An operator's console of about 10 kg hangs from the far end of this swinging arm, its weight up to 0.41 m from the pivot. The pivot is a 16 mm shoulder screw with 50 mm of free shoulder; under the arm lies a disc spring that gives friction. A 6 mm stop pin, 20 mm from the pivot, stands 5 mm up into the arm's underside. With the arm pointing along 0° and seen from above, the pin lies between −85° and −205°. The console is drawn up from below by an M12 screw, 258 mm from the pivot, against a spacer 44 mm across; the screw enters the arm by 17 mm. Build 100 a year for indoor use.

The moment at the pivot is 100 N × 0.41 m = 41 N m. Taken as a couple over two thirds of a 50 mm bore, it presses with about 1.2 kN at each end, so the arm uses the whole free shoulder as its height. The bore is H7, because any play shows at the screen.

It is milled from 6061-T6 plate: both bosses, the bore and the stop track come from one block, with no weld to distort the bore. The bosses are 44 mm across to match the spacer. Between them the arm narrows to 28 mm, where the stress is still only about 4 MPa.

The stop track is a 6 mm deep arc in the underside, open to the boss's edge. Its ends are 7 mm slots that meet the pin at −85° and −205°. The M12 thread is 25 mm deep, and the screw fills 17 mm of it, or 1.4 diameters. Tightened as grade 8.8, to about 40 kN, it loads the aluminium thread with 40 kN / (π × 12 × 17 / 2 mm²) = 125 MPa of shear, against a strength of about 200 MPa, so 17 mm is enough.

CAD program (CadQuery, mm):

```python
"""Console arm. The pivot's axis is x = y = 0 and the arm points along +x. Heights count from the floor: the underside is at z = 916."""

import math
import cadquery as cq

PITCH = {3: 0.5, 4: 0.7, 5: 0.8, 6: 1, 8: 1.25, 10: 1.5, 12: 1.75, 16: 2}
LEAD_IN = 0.4
CONSOLE_ARM_Z = (916, 966)
CONSOLE_BOSS = 44
CONSOLE_ARM_L = 258
CONSOLE_ARM_TURN = 125
CONSOLE_RANGE = (-40, 80)
CONSOLE_PIN_R = 20


def polar(radius, angle, centre=(0, 0)):
    return centre[0] + radius * math.cos(math.radians(angle)), centre[1] + radius * math.sin(math.radians(angle))


def both(size):
    return size, -size


def tapped(body, spot, d, face, depth):
    """Blind threads, drilled three pitches deeper."""
    plane = cq.Workplane("XY", origin=(*spot, face))
    thread = plane.circle(d / 2).extrude(depth)
    drill = plane.circle((d - PITCH[d]) / 2).extrude(depth + 3 * PITCH[d])
    return body.cut(thread).cut(drill)


half, end = CONSOLE_BOSS / 2, CONSOLE_ARM_L
arm = (
    cq.Workplane("XY", origin=(0, 0, CONSOLE_ARM_Z[0]))
    .moveTo(0, -half)
    .lineTo(half, -half)
    .lineTo(half + 10, -14)
    .lineTo(end - half - 10, -14)
    .lineTo(end - half, -half)
    .lineTo(end, -half)
    .threePointArc((end + half, 0), (end, half))
    .lineTo(end - half, half)
    .lineTo(end - half - 10, 14)
    .lineTo(half + 10, 14)
    .lineTo(half, half)
    .lineTo(0, half)
    .threePointArc((-half, 0), (0, -half))
    .close()
    .extrude(CONSOLE_ARM_Z[1] - CONSOLE_ARM_Z[0])
)
arm = arm.edges("|Z").filter(lambda e: abs(e.Center().y) < 15).fillet(12)
arm = (
    arm.edges("|Z")
    .filter(lambda e: abs(e.Center().y) > half - 1 and half - 1 < e.Center().x < end - half + 1)
    .fillet(15)
)

# H7 bore with a lead-in
arm = arm.copyWorkplane(cq.Workplane("XY", origin=(0, 0, CONSOLE_ARM_Z[1]))).cskHole(16, 16 + 2 * LEAD_IN, 90)

# the stop pin's track
last, first = (-CONSOLE_ARM_TURN - angle - by for angle, by in zip(CONSOLE_RANGE, both(1.4)))
track_start = polar(3.5, first - 90, polar(half + 5, first))
track = (
    cq.Workplane("XY", origin=(0, 0, CONSOLE_ARM_Z[0]))
    .moveTo(*track_start)
    .lineTo(*polar(3.5, first - 90, polar(CONSOLE_PIN_R - 1, first)))
    .tangentArcPoint(polar(CONSOLE_PIN_R - 4.5, first), relative=False)
    .threePointArc(polar(CONSOLE_PIN_R - 4.5, (first + last) / 2), polar(CONSOLE_PIN_R - 4.5, last))
    .tangentArcPoint(polar(3.5, last + 90, polar(CONSOLE_PIN_R - 1, last)), relative=False)
    .lineTo(*polar(3.5, last + 90, polar(half + 5, last)))
    .threePointArc(polar(half + 5, (first + last) / 2), track_start)
    .close()
    .extrude(6)
)
arm = arm.cut(track)

arm = tapped(arm, (end, 0), 12, CONSOLE_ARM_Z[0], 25)

result = arm
```
